Close the rear of a hollow aluminium screen mast and give access to what is inside; 200 a year. Heights are from the mast's foot. The flanks fix the outline: upright to 470 mm, leaning 5° forward to 620 mm, then 24° back to the top at about 800 mm; 120 mm wide to 505 mm, then flaring at 27° a side to 274 mm, with these two corners rounded to 270 and 130 mm and those of the top to 12 mm. Through it a fitter must reach a cable coupler, 40 × 50 mm, at 170 mm; pass a camera housing 92 mm wide and, with its slanted camera, 61 mm high at 545 mm; and turn four screws of the touchscreen at ±92 and ±28 mm about the screen's centre, which lies 96 mm down the head's front from its top. A hand may push the mast with 200 N at 600 mm.

Both bends run straight across, so one sheet can follow the whole outline. I use 2 mm 5052-H32, laser-cut and rolled to radii, on its outer face, of 300 mm at the slight lower bend and 100 mm at the upper one, then welded to the flanks.

Each task gets its own opening, so that strips of sheet remain between them and tie the flanks together:

- 80 × 88 mm at the coupler, with room for fingers round it.
- 96 × 76 mm for the camera housing.
- 206 × 118 mm behind the screen, which clears all four screws.

The lowest opening matters most under the push, since the bending moment grows downward. It leaves 20 mm of sheet on each side.

Round every opening are four 4.2 mm holes for M3 clinch nuts, as 2 mm of aluminium is too thin for threads that are used at each service. The outer edges along the corner welds are broken 0.3 mm by hand. So are those of the openings, on both faces and before the sheet is welded in: a fitter's hands pass through them, and the laser leaves them sharp. The holes for the clinch nuts stay sharp, as the nuts need the full edge to grip.

The part in CadQuery (millimetres):

```python
"""Mast back."""

from math import cos, radians, sin, tan
import cadquery as cq

SKIN = 2
CLINCH_HOLE = {3: 4.2, 4: 5.4, 6: 8.7}
EDGE_BREAK = 0.3  # on the outer edges along the corner welds, and round the openings on both faces
MAST_W = 120
MAST_D = 45
NECK_Z = 487
NECK_L = 116
NECK_LEAN = 13
FACE_L = 237
FACE_LEAN = 24
NAPE_Z, NAPE_LEAN, NAPE_R, POLL_R = 470, 5, 300, 100
HEAD_W, HEAD_R = 274, 12
FLARE_Z, FLARE_ANGLE, FLARE_R, CHEEK_R = 505, 27, 270, 130
HEAD_OPENING = (206, 118)
HEAD_HATCH_DOWN = 88
HEAD_HATCH_SCREW = (112, 62)
NECK_OPENING = (96, 76)
NECK_HATCH_UP = 75
NECK_HATCH_SCREW = (55, 36)
PLUG_OPENING = (80, 88)
PLUG_HATCH_UP = 170
PLUG_HATCH_SCREW = (48, 42)


def leaning(start, length, lean):
    """The point so far up a line that leans back from the upright by that angle."""
    return start + cq.Vector(sin(radians(lean)), cos(radians(lean))) * length


def mast_face(point, lean):
    """A place on the mast's back: y runs up the sheet and z out of it."""
    return cq.Plane(
        origin=(0, point.x, point.y),
        xDir=(-1, 0, 0),
        normal=(0, cos(radians(lean)), -sin(radians(lean))),
    )


NECK = cq.Vector(0, NECK_Z)
BROW = leaning(NECK, NECK_L, -NECK_LEAN)
CROWN = leaning(BROW, FACE_L, FACE_LEAN)
CROWN_BACK = leaning(CROWN, MAST_D, FACE_LEAN + 90)
NAPE = cq.Vector(MAST_D, NAPE_Z)
POLL = leaning(
    NAPE,
    (CROWN_BACK - NAPE).cross(leaning(cq.Vector(0, 0), 1, FACE_LEAN)).z / -sin(radians(FACE_LEAN + NAPE_LEAN)),
    -NAPE_LEAN,
)
BACK_LINE = [cq.Vector(MAST_D, 0), NAPE, POLL, CROWN_BACK], [NAPE_R, POLL_R]
CHEEK_Z = FLARE_Z + (HEAD_W - MAST_W) / 2 / tan(radians(FLARE_ANGLE))
SIDE_LINE = [
    cq.Vector(MAST_W / 2, 0),
    cq.Vector(MAST_W / 2, FLARE_Z),
    cq.Vector(HEAD_W / 2, CHEEK_Z),
    cq.Vector(HEAD_W / 2, CROWN.y + 10),
], [FLARE_R, CHEEK_R]
HEAD_BACK = mast_face(leaning(CROWN_BACK, -HEAD_HATCH_DOWN, FACE_LEAN), FACE_LEAN)
NECK_BACK = mast_face(leaning(NAPE, NECK_HATCH_UP, -NAPE_LEAN), -NAPE_LEAN)
PLUG_BACK = mast_face(cq.Vector(MAST_D, PLUG_HATCH_UP), 0)
HATCHES = [
    (HEAD_BACK, HEAD_OPENING, HEAD_HATCH_SCREW),
    (NECK_BACK, NECK_OPENING, NECK_HATCH_SCREW),
    (PLUG_BACK, PLUG_OPENING, PLUG_HATCH_SCREW),
]


def rounded_line(points, radii, offset=0):
    """The ends of a line through the corners, moved to the left by the offset, and between them
    the start, middle and end of the arc that rounds each corner."""
    ways = [(b - a).normalized() for a, b in zip(points, points[1:])]
    lefts = [cq.Vector(-w.y, w.x) for w in ways]
    line = [points[0] + lefts[0] * offset]
    for k, radius in enumerate(radii):
        turn = 1 if ways[k].cross(ways[k + 1]).z > 0 else -1
        reach = radius * tan(ways[k].getAngle(ways[k + 1]) / 2)
        centre = points[k + 1] - ways[k] * reach + lefts[k] * (turn * radius)
        arm = offset - turn * radius
        line += [centre + v.normalized() * arm for v in (lefts[k], lefts[k] + lefts[k + 1], lefts[k + 1])]
    return line + [points[-1] + lefts[-1] * offset]


def between(plane, one, other):
    """The outline between two rounded lines that run the same way."""
    outline = cq.Workplane(plane).moveTo(other[0].x, other[0].y)
    for line in (one, other[::-1]):
        outline = outline.lineTo(line[0].x, line[0].y) if line is one else outline.lineTo(line[0].x, line[0].y)
        for k in range(1, len(line) - 1, 3):
            start, middle, end = line[k : k + 3]
            outline = outline.lineTo(start.x, start.y).threePointArc((middle.x, middle.y), (end.x, end.y))
        outline = outline.lineTo(line[-1].x, line[-1].y)
    return outline.close()


# The mast as seen from the front
side = rounded_line(*SIDE_LINE)
form = between("XZ", side, [cq.Vector(-p.x, p.y) for p in side]).extrude(200, both=True)

# The bent sheet, with the head's top corners rounded
back = (
    between("YZ", rounded_line(*BACK_LINE), rounded_line(*BACK_LINE, SKIN))
    .extrude(HEAD_W, both=True)
    .intersect(form)
    .faces(">Z")
    .edges("<X or >X")
    .fillet(HEAD_R)
)

# The outer edges along the corner welds; they are dressed by hand
back = (
    back.faces()
    .filter(lambda f: f.normalAt().y > 0.8)
    .edges("not |X or >Z")
    .chamfer(EDGE_BREAK)
)

for hatch, opening, _ in HATCHES:
    window = cq.Sketch().rect(*opening).vertices().fillet(2)
    back = back.cut(cq.Workplane(hatch).placeSketch(window).extrude(-SKIN))

# the openings are the sheet's only holes so far; those of the clinch nuts stay sharp
rims = [e for f in back.faces().vals() for w in f.innerWires() for e in w.Edges()]
back = back.newObject(rims).chamfer(EDGE_BREAK)

for hatch, _, (x, y) in HATCHES:
    back = back.cut(
        cq.Workplane(hatch).rarray(2 * x, 2 * y, 2, 2).circle(CLINCH_HOLE[3] / 2).extrude(-SKIN)
    )

result = back
```
